- We need the upright side plates of a humanoid robot's torso: one left, one right, 100 a year.
- Datum: the base plate's top, z = 0; x forward from the waist axis.
- Base: M4 screws from below at x = -38, 4 and 46, in the plate's middle plane.
- Shoulder housing: spigot 73 and flange 94 at x = 0, z = 352, with six M4 screws on 84. The upper two go on into a lifting lug behind the plate, whose boss stands on the plate's top edge at z = 399.
- Two shelves between the sides, with M4 threads in their ends at x = -38 and 46, z = 88 and 318.
- M4 screws into the front edge at z = 70 and 280, and into the rear edge at z = 130 and 230.
- Clip for the arm's cable: M3 screw into the rear edge at z = 287.75.
- Shell: M3 screws at x = -22 and 30, z = 30 and 262.
- Loads: 40 N m from a stretched arm with 4 kg, bending the plate outward; half of 62 kg on the lug, the robot's 58 and its load of 4.
- Air should pass through.

Everything in the torso hangs on these two plates, so the hole pattern comes first. M4 threads in the edges settle the thickness: 8 mm leaves 2 on each side of the thread. Every hole either lies in the middle plane or goes right through, so one piece serves both sides.

I mill it from 6061. The head is round, 47 mm in radius, and leaves a 10.5 mm ring about the spigot. Four windows take out weight and let air and cables through. They leave 15 mm strips at front and rear, and cross bands where the shelves are screwed on.

The arm bends the plate its weak way. If the two strips took all 40 N m, they would see 40,000 / (2 × 15 × 8² / 6) = 125 MPa, under half of the alloy's yield, and the upper shelf helps. The two top holes at the shoulder are clearance holes for the lug's screws; the other four are tapped.

CAD program (FreeCAD, mm):

```python
"""Torso side. Its middle plane is y = 0, so that one piece serves both sides."""

import math
import FreeCAD as App
import Part
from FreeCAD import Vector

SHOULDER_Z = 352
CLEARANCE = {2: 2.4, 2.5: 2.9, 3: 3.4, 4: 4.5, 5: 5.5, 6: 6.6, 8: 9}
ARM_CABLE = 6.5
CLIP_TAB = 5
SIDE_Y, SIDE_X, SHELF = (74, 82), (-44, 53), 8
TRAY_Z, DECK_Z, SHELF_SCREW_X = 84, 314, (-38, 46)
BARREL_FLANGE = 94
BARREL_PCD = 84
BARREL_SPIGOT = 73
PANEL_SCREW_Z = (70, 280)
BATTERY_SCREW_Z = (130, 230)
SHELL_SCREWS = ((30, 30), (30, 262), (-22, 30), (-22, 262))
X, Y, Z = Vector(1, 0, 0), Vector(0, 1, 0), Vector(0, 0, 1)


def polar(radius, angle):
    return Vector(radius * math.cos(math.radians(angle)), 0, radius * math.sin(math.radians(angle)))


def outline(circles, y):
    """The face inside a band that runs anticlockwise round circles (x, z, radius): no radius is a corner."""
    circles = [(Vector(c[0], y, c[1]), c[2] if len(c) > 2 else 0) for c in circles]
    runs, edges = [], []
    for (p, r), (q, s) in zip(circles, circles[1:] + circles[:1]):
        d = q - p
        angle = math.degrees(math.atan2(d.z, d.x) - math.acos((r - s) / d.Length))
        runs.append((p + polar(r, angle), q + polar(s, angle), angle))
    for k, (p, r) in enumerate(circles):
        (_, start, come), (end, onward, go) = runs[k - 1], runs[k]
        if r:
            sweep_angle = (go - come) % 360
            edges.append(Part.Arc(start, p + polar(r, come + sweep_angle / 2), end).toShape())
        edges.append(Part.LineSegment(end, onward).toShape())
    return Part.Face(Part.Wire(edges))


def oblong(u0, u1, v0, v1, r=0):
    return [(u0 + r, v0 + r, r), (u1 - r, v0 + r, r), (u1 - r, v1 - r, r), (u0 + r, v1 - r, r)]


def slab(start, end, circles):
    """Extrudes an outline (x, z) along y."""
    return outline(circles, start).extrude(Y * (end - start))


def holes(points, normal, diameter, depth):
    """Cylinders that go down from points on a face, against its normal."""
    return [Part.makeCylinder(diameter / 2, depth, point, normal * -1) for point in points]


def holds_lug(point):
    """The barrel's two top screws pass through the side, into the lifting lug."""
    return point.z > SHOULDER_Z + 1


half, (rear, front) = (SIDE_Y[1] - SIDE_Y[0]) / 2, SIDE_X
plate = slab(-half, half, [(rear, 0), (front, 0), (front, DECK_Z + 12), (3, SHOULDER_Z, BARREL_FLANGE / 2), (-3, SHOULDER_Z, BARREL_FLANGE / 2), (rear, 300)])

cuts = []
for low, high in ((42, 76), (102, 170), (180, 250), (274, 304)):
    cuts.append(slab(-half, half, oblong(rear + 15, front - 15, low, high, 9)))

barrel = Vector(0, half, SHOULDER_Z)
cuts += holes([barrel], Y, BARREL_SPIGOT, 2 * half)
for k in range(6):
    at = barrel + polar(BARREL_PCD / 2, 60 * k)
    cuts += holes([at], Y, CLEARANCE[4] if holds_lug(at) else 4, 2 * half)

shelf_screws = [Vector(x, half, z + SHELF / 2) for z in (TRAY_Z, DECK_Z) for x in SHELF_SCREW_X]
cuts += holes(shelf_screws, Y, CLEARANCE[4], 2 * half)
cuts += holes([Vector(x, half, z) for x, z in SHELL_SCREWS], Y, 3, 2 * half)

cuts += holes([Vector(x, 0, 0) for x in (*SHELF_SCREW_X, 4)], Z * -1, 4, 11)
cuts += holes([Vector(front, 0, z) for z in PANEL_SCREW_Z], X, 4, 11)
cuts += holes([Vector(rear, 0, z) for z in BATTERY_SCREW_Z], X * -1, 4, 11)

# the armpit clip's screw, below its cable
cuts += holes([Vector(rear, 0, 296 - ARM_CABLE / 2 - CLIP_TAB)], X * -1, 3, 8)

result = plate.cut(cuts)
Part.show(result)
```
